The rear panel of a welded wheelchair body slides in between two side walls, with a nominal gap of 2 mm at each side. Welding can make that gap anything from 1 to 3 mm. Design the piece that fills it, so that tightening the bolts doesn't pull the wall in.

At each side two M8 bolts pass through wall and panel flange, one 90 mm straight above the other. From the lower bolt, the flange runs 65 mm down and 120 mm up, 16 mm forward, and 19 mm back to the start of its bend. The wall goes on up to 180 mm. The mechanic fits the piece last, from above, with both bolts in place but slack, and must be able to pull it out again by hand. It takes the full clamping force and gets wet. Quantity: 300 a year.

Loose washers would mean taking the bolts out, so this is a fork that drops over both. One slot, 9 wide for M8 and open at the bottom, runs up to the upper bolt. The prongs beside it are 11.5 wide and bear under both bolts.

The blank is 32 wide, which just reaches the flange's front edge and stays off the bend behind. It is 151 long. Its head ends 45 above the upper bolt, 15 over the flange, and that is what the mechanic grips.

It is laser-cut from 2 mm S235, the nominal gap, and the same outline can be cut from 1 or 3 mm sheet for bodies that come out differently. Those three alone don't fill every gap: one of 1.9 mm takes only the 1 mm fork, and the bolts then pull the wall in by 0.9. So the outline is also cut from 0.5 and 0.2 mm steel; one of the first and up to two of the second go in beside the thick fork, and leave less than 0.2. The model below builds all five thicknesses, and its result is the 2 mm fork. The forks of 1 mm and more are tumbled, so that they slide in without catching; the thinner ones would bend in the drum and are deburred by hand. All are zinc plated against the wet.

The part in build123d (millimetres):

```python
"""Rear shim. A fork that drops over the two slack bolts; its head stands above the flange to be pulled by.
Drawn in the chair's x (forward) and z (up), with the lower bolt at x = -473, z = 215; y = 0 is the middle of its thickness."""

import math
from build123d import *

CLEAR = {3: 3.4, 4: 4.5, 5: 5.5, 6: 6.6, 8: 9, 10: 11, 12: 12.2}  # clearance holes by thread
REAR_BOLTS = [(-473, 215), (-473, 305)]
REAR_GAP = 2
SHIM_T = (0.2, 0.5, 1, 2, 3)  # one thick fork, with up to one of 0.5 and two of 0.2 beside it, fills a gap of 1 to 3 to within 0.2
SUB = Mode.SUBTRACT


def closed(runs):
    """The face inside corners that are each one point or the three points of an arc."""
    edges = []
    for run, following in zip(runs, runs[1:] + runs[:1]):
        if len(run) == 3:
            edges.append(Edge.make_three_point_arc(*run))
        if (following[0] - run[-1]).length > 1e-6:
            edges.append(Edge.make_line(run[-1], following[0]))
    face = Face(Wire(edges))
    return face if face.normal_at().Z > 0 else -face


def outline(corners):
    """Adds a polygon of corners (x, y) or (x, y, radius) to the sketch."""
    points, runs = [Vector(c[:2]) for c in corners], []
    for k, (p, c) in enumerate(zip(points, corners)):
        if len(c) == 2:
            runs.append([p])
            continue
        a, b = (points[k - 1] - p).normalized(), (points[(k + 1) % len(points)] - p).normalized()
        half = math.acos(a.dot(b)) / 2
        leg = c[2] / math.tan(half)
        runs.append([p + a * leg, p + (a + b).normalized() * (c[2] / math.sin(half) - c[2]), p + b * leg])
    add(closed(runs))


def slot(a, b, width):
    SlotCenterPoint(((a[0] + b[0]) / 2, (a[1] + b[1]) / 2), b, width, mode=SUB)


def make_rear_shim(t):
    (x, low), (_, high) = REAR_BOLTS
    with BuildPart() as p:
        with BuildSketch(Plane.XZ):
            outline([(x + side, z, 5) for side, z in ((-16, low - 16), (16, low - 16), (16, high + 45), (-16, high + 45))])
            slot((x, low - 20), (x, high), CLEAR[8])
        extrude(amount=t / 2, both=True)
    return p.part


shims = {t: make_rear_shim(t) for t in SHIM_T}  # by thickness

result = shims[REAR_GAP]  # the one for the nominal gap
```
